- Passes the carry between two neighbouring digit rings in a pipette's counter, and locks the driven ring in between.
- Turns on a 1.5 mm steel axle, 10.4 mm from the rings' axis. Each pinion has 6.0 mm of axle; heights are from the lower end of that space.
- The driven ring has twenty teeth all round, module 0.75, pressure angle 20°, from 1.0 to 2.5 mm. Below them it is a drum of 16 mm diameter.
- The driving ring has only two such teeth, from 2.6 to 4.1 mm. Above them it is a plain drum of 16 mm diameter, with one notch in line with the gap between the teeth. The notch ends at 6.2 mm.
- Both rings are acetal and can shift by about 0.1 mm along their axis.
- One turn of the driving ring must move the driven ring by two teeth.
- Room: 3.9 mm radius round the axle.
- Light load, dry, no servicing.
- Two per pipette, so 40,000 a year.

A carry has to turn this pinion by two teeth and then leave it locked. With eight teeth that is a quarter turn, so every second tooth can be given the locking job.

All eight teeth are at least 2.1 mm high and overlap both rings' teeth by at least 1.0 mm. Four of them go on to 4.2 mm. Between carries two of these long teeth lie against the plain drum and stop the pinion. When the notch comes round, one long tooth dips into it and the pinion moves on.

Each tooth end stands 0.5 mm clear of the drum beside it, more than the rings can shift.

The pinion is 7.4 mm across. Its teeth are 0.1 mm thinner than standard, so that they do not bind with the axes 0.1 mm closer than the standard 10.5 mm.

It is moulded in PA6, because unlike plastics wear less on each other than acetal on acetal. The hub is 5.9 mm long and keeps two pinions apart on the axle. Its bore has 0.16 mm of play in diameter.

The model, in OpenSCAD:

```openscad
// Carry pinion.

$fn = 96;

DIGIT_PITCH = 6;
MODULE = 0.75;
PINION_TEETH = 8;
PINION_R = 3.7;
BACKLASH = 0.2;
RING_H = DIGIT_PITCH - 0.1;
AXLE_D = 1.5;
PINION_FOOT = 1.45;
SHORT_TOOTH = 2.1;
LONG_TOOTH = 4.2;
DEG = 180 / PI;
eps = 0.01;

// Points of the arc from a through b to c, for arcs under half a turn.
function arc(a, b, c, steps = 16) =
    let (
        u = b - a,
        v = c - a,
        centre = a + [v.y * (u * u) - u.y * (v * v), u.x * (v * v) - v.x * (u * u)] / (2 * cross(u, v)),
        r = norm(a - centre),
        start = atan2(a.y - centre.y, a.x - centre.x),
        end = atan2(c.y - centre.y, c.x - centre.x),
        sweep = (end - start + 540) % 360 - 180
    )
    [for (i = [0:steps]) centre + r * [cos(start + sweep * i / steps), sin(start + sweep * i / steps)]];

// A point of the involute flank at radius r.
function flank(r, teeth, base_r) =
    let (
        roll = acos(min(base_r / r, 1)),
        a = ((PI + BACKLASH / MODULE) / (2 * teeth) - 0.0149 + tan(roll)) * DEG - roll
    )
    [r * cos(a), r * sin(a)];

// One gap of an involute wheel, centred on +x.
module tooth_gap(teeth, tip_r) {
    pitch_r = MODULE * teeth / 2;
    base_r = pitch_r * cos(20);
    root_r = pitch_r - 1.15 * MODULE;

    side = concat(
        [flank(root_r, teeth, base_r)],
        arc(flank(base_r, teeth, base_r),
            flank((base_r + tip_r) / 2, teeth, base_r),
            flank(tip_r + 0.03, teeth, base_r))
    );
    polygon(concat(
        side,
        [[tip_r + 0.5, 0]],
        [for (i = [len(side) - 1:-1:0]) [side[i].x, -side[i].y]]
    ));
}

module toothed_wheel() {
    difference() {
        translate([0, 0, PINION_FOOT])
            linear_extrude(LONG_TOOTH)
                difference() {
                    circle(PINION_R);
                    for (i = [0:PINION_TEETH - 1])
                        rotate((i + 0.5) * 360 / PINION_TEETH)
                            tooth_gap(PINION_TEETH, PINION_R);
                }
        // the four teeth left long lock on the drum
        for (i = [0:PINION_TEETH / 2 - 1])
            rotate(i * 720 / PINION_TEETH)
                translate([3.05 - 2 / 2, -1.5 / 2, PINION_FOOT + SHORT_TOOTH])
                    cube([2, 1.5, LONG_TOOTH]);
    }
}

difference() {
    union() {
        toothed_wheel();
        cylinder(r = 1.8, h = RING_H);
    }
    translate([0, 0, -eps])
        cylinder(r = AXLE_D / 2 + 0.08, h = RING_H + 2 * eps);
}
```
